We need the backbone of a robot hand's palm: it carries three finger modules above the wrist. Datum: hand axis on the wrist's top; palm toward −y.

- Fingers sit on plane y 22.3, pivots at x, z (27.5, 85.4), (−6, 80.4), (−38, 69.9), leaning 0.5°, 5° and 9.5° to −x. Down each line: screws at 7.2 (±5.5 across) and 46; Ø2.5 pegs at 10.5 and 41.8; two warm servos, 24.3 wide together, from 15.5 to 38.7, reaching 8.4 behind the seat, leads at their lower end. The pivot's end is Ø12 to 2 deep, then Ø5 to 4.1.
- Wrist: screws from below at x −28.4 and 30.4, y 6 and 23; peg holes at y 14.5. Thumb leads pass between. The thumb's two servos stand there too, 13 high; their side next to the right foot runs from x, y (32.1, −10.3) to (24.2, 11.5).
- Palm cover's tabs, Ø5.2, end at y 24.5, x, z (−36.5, 11.4) and (37.2, 33.9).
- Back cover on y 27.5: screws (11.5, 73.9), (−20.3, 66.9).

A finger's rods pull up to 120 N. 200 yearly.

The servos must pass through the plate, so it is mostly windows, and stiffness is the problem. I print it in PETG, for the servos' heat, lying on its back. The layers then run along the legs, and the finger seats come out on top.

The plate is 5.2 mm thick. Each finger gets a window of 24.9 × 23.8 with a lead-in, and two notches at its lower end for the leads. The fan brings the windows close together, so the webs between them carry ribs 4.4 mm thick and 8 high. Lower ribs stand outside the outer fingers.

Two legs, 5.6 mm wide, and an arch between them leave the middle open for the thumb's leads. The legs' feet reach forward to y 2.8, which spreads their screws 17 mm apart against tipping. Pegs under the feet set the position before the screws go in. Left square, the right foot's inner front corner would clear the thumb's servo by only 0.2 mm, which the pegs' play and the print's error can use up. That upright corner therefore has a 1 mm chamfer, and the gap is nearly 0.6 mm.

Finger screws are counterbored from behind, with 3 mm left under their heads.

CAD program (FreeCAD, mm):

```python
"""Hand plate. Here z = 0 lies 49.6 below the wrist's top, the brief's datum."""

import math
import FreeCAD as App
import Part
from FreeCAD import Vector

SEAT_Y = 22.3  # palm side of the hand plate
FINGER_SEATS = {"index": (27.5, 135, 0.5), "middle": (-6, 130, 5), "ring": (-38, 119.5, 9.5)}  # x, z, fan angle
PILOT_D = 2.0
CLEAR_D = 2.9
HEAD_ROOM_D = 5.4
SCREW_GRIP, PILOT_DEPTH = 3, 6.5  # plastic under the head of a 2.5 x 8, and the hole behind it
LEAD_IN = 0.3
PEG_D, PEG_H, PEG_PLAY = 2.5, 2, 0.2  # printed pegs that locate one piece on the next
SERVO_L, SERVO_W = 23.2, 12.1
SERVO_AXIS_FROM_END = 5.9
LEAD_WAY_W = 4.4
SERVO_Y = 6.1
SERVO_Z = -32.75
SERVO_FRONT_Z, SERVO_REAR_Z = SERVO_Z - SERVO_AXIS_FROM_END + SERVO_L, SERVO_Z - SERVO_AXIS_FROM_END
FRONT_MOUNTS, REAR_MOUNT = [(-5.5, -7.2), (5.5, -7.2)], (0, -46)  # y, z of a digit's three screws
FRONT_PEG, REAR_PEG = (0, -10.5), (0, -41.8)
BUSH_FLANGE_D = 12
WRIST_TOP = 49.6
BACK_Y, LEFT_X, RIGHT_X = 27.5, -31.2, 33.2  # back and sides of wrist and plate legs
LEG_T, LEG_Y, FOOT_Y, FOOT_H = 5.6, 14.3, 2.8, 13
LEG_SCREWS = [(x, y) for x in (LEFT_X + LEG_T / 2, RIGHT_X - LEG_T / 2) for y in (6, 23)]
LEG_PEGS = [(x, 14.5) for x in (LEFT_X + LEG_T / 2, RIGHT_X - LEG_T / 2)]
PLATE_EDGE = [(-38.2, 56), (-46, 79), (-50.6, 100), (-51.4, 112)], [(-46, 121), (-38, 124.5), (-6, 135), (27.5, 140), (38, 137)], [(42.5, 128), (41.9, 100), (39.4, 73)]
ARCH_TOP = [(LEFT_X, 66.5), (-18, 70.5), (-4, 78), (RIGHT_X, 84)]
ARCH_UNDER = [(LEFT_X + LEG_T, 61.5), (-15.5, 65.5), (-2.5, 72.7), (RIGHT_X - LEG_T, 77.7)]
PALM_TABS = [(-36.5, 61), (37.2, 83.5)]
TAB_R = 2.6
WEB_RIB, SIDE_RIB, SIDE_RIB_Y = (4.4, 8, 4.5, -34), (3, 4, -5, -14.5), 12.4  # thickness, height and both ends in a digit's z: between the fingers, and outside them
LID_PLATE_SCREWS = [(11.5, 123.5), (-20.3, 116.5)]
SIDES = (-1, 1)


def finger_seat(x, z, fan):
    """Where a finger's origin lies in the hand."""
    turn = App.Rotation(Vector(0, 0, 1), -90) * App.Rotation(Vector(1, 0, 0), fan)
    return App.Placement(Vector(x, SEAT_Y, z), turn)


def placed(shape, placement):
    return shape.transformed(placement.toMatrix())


def in_xz(points, y):
    """Points given by the hand's x and z."""
    return [Vector(x, y, z) for x, z in points]


def in_digit(points, x=0):
    """Points given by a digit's y and z."""
    return [Vector(x, y, z) for y, z in points]


def spline(points):
    curve = Part.BSplineCurve()
    curve.interpolate(points)
    return curve.toShape()


def clamped_spline(points, first, last):
    """A cubic spline through points, with given derivatives at its two ends."""
    spans = [(b - a).Length for a, b in zip(points, points[1:])]
    slopes = [first] + [Vector() for _ in points[2:]] + [last]
    for _ in range(60):  # settles on the slopes that keep the curvature continuous
        for i in range(1, len(points) - 1):
            h, k = spans[i - 1], spans[i]
            chords = (points[i] - points[i - 1]) * (3 * k / h) + (points[i + 1] - points[i]) * (3 * h / k)
            slopes[i] = (chords - slopes[i - 1] * k - slopes[i + 1] * h) * (0.5 / (h + k))
    poles = [points[0]]
    for i, h in enumerate(spans):
        poles += [points[i] + slopes[i] * (h / 3), points[i + 1] - slopes[i + 1] * (h / 3)]
    poles.append(points[-1])
    knots = [sum(spans[:i]) for i in range(len(points))]
    mults = [4] + [2] * (len(points) - 2) + [4]
    curve = Part.BSplineCurve()
    curve.buildFromPolesMultsKnots(poles, mults, knots, False, 3)
    return curve.toShape()


def rounded_rectangle(x, y, z, width, height, r):
    """A wire in a digit's y and z, around a centre."""
    w, h = width / 2 - r, height / 2 - r
    arcs = []
    for i, (cy, cz) in enumerate([(w, h), (-w, h), (-w, -h), (w, -h)]):
        angles = [math.radians(90 * i + a) for a in (0, 45, 90)]
        arcs.append([Vector(x, y + cy + r * math.cos(a), z + cz + r * math.sin(a)) for a in angles])
    edges = []
    for arc, following in zip(arcs, arcs[1:] + arcs[:1]):
        edges += [Part.Arc(*arc).toShape(), Part.LineSegment(arc[2], following[0]).toShape()]
    return Part.Wire(edges)


def slot(start, end, d, way):
    """A slot between the centres of its two round ends."""
    along = (end - start).normalize() * (d / 2)
    side = along.cross(way).normalize() * (d / 2)
    wire = Part.Wire([
        Part.LineSegment(start + side, end + side).toShape(),
        Part.Arc(end + side, end + along, end - side).toShape(),
        Part.LineSegment(end - side, start - side).toShape(),
        Part.Arc(start - side, start - along, start + side).toShape(),
    ])
    return Part.Face(wire).extrude(way)


def rounds(points, d, way):
    """Cylinders for round holes."""
    return [Part.makeCylinder(d / 2, way.Length, point, way) for point in points]


def pegs(points, way):
    """Locating pegs that stand on the points."""
    made = []
    for point in points:
        peg = Part.makeCylinder(PEG_D / 2, PEG_H, point, way)
        tip = [e for e in peg.Edges if (e.CenterOfMass - point - way * PEG_H).Length < 0.01]
        made.append(peg.makeChamfer(LEAD_IN + 0.1, tip))
    return made


def peg_holes(hole, slot_at, way):
    """A hole for one peg, and for the second a short slot that points at it."""
    toward = (hole - slot_at).normalize() * 0.3
    return rounds([hole], PEG_D + PEG_PLAY, way) + [slot(slot_at - toward, slot_at + toward, PEG_D + PEG_PLAY, way)]


def servo_window(depth):
    """The way for a digit's two servos into the piece that it is screwed to, with a lead-in."""
    width, height = 2 * SERVO_Y + SERVO_W + 0.6, SERVO_L + 0.6
    z = (SERVO_FRONT_Z + SERVO_REAR_Z) / 2
    window = Part.Face(rounded_rectangle(0, 0, z, width, height, 0.6)).extrude(Vector(-depth, 0, 0))
    outer = rounded_rectangle(0, 0, z, width + 2 * LEAD_IN, height + 2 * LEAD_IN, 0.6 + LEAD_IN)
    inner = rounded_rectangle(-LEAD_IN, 0, z, width, height, 0.6)
    return [window, Part.makeLoft([outer, inner], True, True)]


def digit_screw_holes(depth):
    """A digit's three counterbored screw holes, the holes for its two pegs, and the room for its lower bush, washer and screw."""
    mounts = [*FRONT_MOUNTS, REAR_MOUNT]
    way = Vector(-depth, 0, 0)
    return [
        *peg_holes(*in_digit([FRONT_PEG, REAR_PEG]), Vector(-PEG_H - 0.4, 0, 0)),
        *rounds(in_digit(mounts), CLEAR_D, way),
        *rounds(in_digit(mounts, -SCREW_GRIP), HEAD_ROOM_D, way),
        slot(Vector(0, 0, 0), Vector(0, 0, 8), BUSH_FLANGE_D + 0.6, Vector(-2.3, 0, 0)),
        *rounds([Vector(0, 0, 0)], HEAD_ROOM_D + 0.2, way),
    ]


def rib(thickness, height, front, rear):
    """A rib that stands on a digit's x and z, its two corners rounded."""
    side = Part.makeBox(height, thickness, front - rear, Vector(0, -thickness / 2, rear))
    corners = [e for e in side.Edges if e.CenterOfMass.x > height - 0.01 and abs(e.CenterOfMass.y) < 0.01]
    return side.makeFillet(0.75 * height, corners)


ring_side, top, index_side = PLATE_EDGE
inner = [(LEFT_X + LEG_T, WRIST_TOP), *ARCH_UNDER, (RIGHT_X - LEG_T, WRIST_TOP)]
rest = [index_side[-1], (RIGHT_X, index_side[-1][1]), (RIGHT_X, WRIST_TOP), *inner[::-1], (LEFT_X, WRIST_TOP), (LEFT_X, ring_side[0][1]), ring_side[0]]
outline = Part.Wire([
    spline(in_xz(ring_side, BACK_Y)),
    clamped_spline(in_xz([ring_side[-1], *top, index_side[0]], BACK_Y), Vector(0, 0, 0.6), Vector(0, 0, -0.6)),
    spline(in_xz(index_side, BACK_Y)),
    *Part.makePolygon(in_xz(rest, BACK_Y)).Edges,
])
plate = Part.Face(outline).extrude(Vector(0, SEAT_Y - BACK_Y, 0))

# the two legs and the arch between them
legs = [(LEFT_X, WRIST_TOP), *inner, (RIGHT_X, WRIST_TOP), *ARCH_TOP[::-1], (LEFT_X, WRIST_TOP)]
bodies = [Part.Face(Part.makePolygon(in_xz(legs, SEAT_Y))).extrude(Vector(0, LEG_Y - SEAT_Y, 0))]
for x in (LEFT_X, RIGHT_X - LEG_T):  # the legs' feet
    start, end = Vector(x, FOOT_Y, WRIST_TOP + PILOT_DEPTH), Vector(x, LEG_Y, WRIST_TOP + FOOT_H)
    middle = (start + end) * 0.5 + (end - start).cross(Vector(1, 0, 0)).normalize() * 0.8
    foot = Part.makePolygon([end, Vector(x, LEG_Y, WRIST_TOP), Vector(x, FOOT_Y, WRIST_TOP), start])
    wire = Part.Wire([*foot.Edges, Part.Arc(start, middle, end).toShape()])
    bodies.append(Part.Face(wire).extrude(Vector(LEG_T, 0, 0)))
plate = plate.multiFuse(bodies).removeSplitter()

corner = Vector(RIGHT_X - LEG_T, FOOT_Y, WRIST_TOP + PILOT_DEPTH / 2)
plate = plate.makeChamfer(1, [e for e in plate.Edges if (e.CenterOfMass - corner).Length < 0.01])  # the right foot's corner clears the thumb's servo

bodies = pegs([Vector(x, y, WRIST_TOP) for x, y in LEG_PEGS], Vector(0, 0, -1))
seats = list(FINGER_SEATS.values())
for pair in zip(seats, seats[1:]):
    bodies.append(placed(rib(*WEB_RIB), finger_seat(*[(a + b) / 2 for a, b in zip(*pair)])))
for digit, s in (("index", 1), ("ring", -1)):
    aside = App.Placement(Vector(0, s * SIDE_RIB_Y, 0), App.Rotation())
    bodies.append(placed(rib(*SIDE_RIB), finger_seat(*FINGER_SEATS[digit]) * aside))
plate = plate.multiFuse(bodies).removeSplitter()

digit_cuts = servo_window(BACK_Y - SEAT_Y)
for s in SIDES:  # notches for the two leads
    notch = rounded_rectangle(0, s * SERVO_Y, SERVO_REAR_Z, LEAD_WAY_W, 7.6, 1)
    digit_cuts.append(Part.Face(notch).extrude(Vector(SEAT_Y - BACK_Y, 0, 0)))
digit_cuts += digit_screw_holes(BACK_Y - SEAT_Y)
cuts = [placed(shape, finger_seat(*FINGER_SEATS[digit])) for digit in FINGER_SEATS for shape in digit_cuts]

for x, z in PALM_TABS:  # steps for the palm shell's tabs
    ends = in_xz([(x, z), (x + math.copysign(10, x), z)], BACK_Y - SCREW_GRIP)
    cuts.append(slot(*ends, 2 * TAB_R + 0.8, Vector(0, SEAT_Y - BACK_Y, 0)))
cuts += rounds(in_xz(PALM_TABS, BACK_Y), CLEAR_D, Vector(0, -SCREW_GRIP, 0))
cuts += rounds(in_xz(LID_PLATE_SCREWS, BACK_Y), PILOT_D, Vector(0, -PILOT_DEPTH, 0))
cuts += rounds([Vector(x, y, WRIST_TOP) for x, y in LEG_SCREWS], PILOT_D, Vector(0, 0, PILOT_DEPTH - 0.5))
for shape in cuts:
    plate = plate.cut(shape)

result = plate.removeSplitter()
Part.show(result)
```
